Two upright side plates join the floor, saddles and deck of a gantry carriage. Measures are in mm: y from the carriage's middle, depth from the deck's underside.
1. Deck: 12 thick, about 175 wide, lying along the top edge.
2. Floor: top at depth 484, between skirts at y ±230 that are 60 high.
3. Saddles: 15 thick, tops at depth 50, inner edges at y ±450. The rails below them, at y ±660, each push up with 5 kN at worst.
4. An upright guide plate butts on at y -129 to -114, depths 24 to 454 (on the left side plate 47 to 454).
5. End buffers, 70 in diameter, strike at y ±510, depth 174, with 5.4 kN each. Behind them, at y ±510 and depths 65 to 215, ribs 12 thick join the two side plates and lead the blow into the saddles.
6. Below the saddles, the bridge's ledges begin at y ±590.
7. 60 a year; keep it light.

The shape follows the load from the floor outward to the rails, so I cut it in one piece by laser from 8 mm S235. It is 460 wide at the floor and widens to ±550, which covers the whole buffer and stays 40 mm off the ledges. The rib behind takes the blow, not the 8 mm plate alone. A strip 50 deep reaches over each saddle to y ±620.

That strip is the critical place. 5 kN x 218 mm on 8 x 50 alone would be 327 MPa. Welded to the deck, which acts as its flange, it drops to about 130.

Three round-cornered windows take out 9 kg. The middle one sits 10 mm off centre. That leaves a 90 mm bar of solid plate behind the guide plate's weld, and 70 mm on the other side. The outer windows end at y ±375, well inside the buffers.

The model, in CadQuery:

```python
"""Carriage web, drawn lying flat: x is the brief's y, and y is the height from the deck's underside, so depths are negative."""

import cadquery as cq

GUIDE_30_HEIGHT = 45
LEDGE_TOP = 2595
DECK_TOP = 2716
DECK_T = 12
SEAT_DEPTH, SADDLE_T, SADDLE_Y = 1, 15, (450, 695)
SADDLE_Z = LEDGE_TOP + GUIDE_30_HEIGHT - SEAT_DEPTH
SADDLE_TOP = SADDLE_Z + SADDLE_T
WEB_T = 8
WEB_Y = 620
LOWER_Z = 2205
LOWER_T = 15
SKIRT_H = 60
SKIRT_Y = 230
LOWER_TOP = LOWER_Z + LOWER_T

top = DECK_TOP - DECK_T
half = [(SKIRT_Y, LOWER_TOP), (SKIRT_Y, LOWER_TOP + SKIRT_H), (550, 2500), (550, 2575), (SADDLE_Y[0] - 8, 2600), (SADDLE_Y[0] - 8, SADDLE_TOP), (WEB_Y, SADDLE_TOP), (WEB_Y, top)]
outline = [(y, z - top) for y, z in half] + [(-y, z - top) for y, z in half[::-1]]

middle_window = (
    cq.Workplane("XY")
    .center(10, -255)
    .rect(190, 330)
    .extrude(WEB_T)
    .edges("|Z")
    .fillet(40)
)
side_windows = (
    cq.Workplane("XY")
    .pushPoints([(-275, -185), (275, -185)])
    .rect(200, 220)
    .extrude(WEB_T)
    .edges("|Z")
    .fillet(60)
)
web = (
    cq.Workplane("XY")
    .polyline(outline)
    .close()
    .extrude(WEB_T)
    .cut(middle_window)
    .cut(side_windows)
)

result = web
```
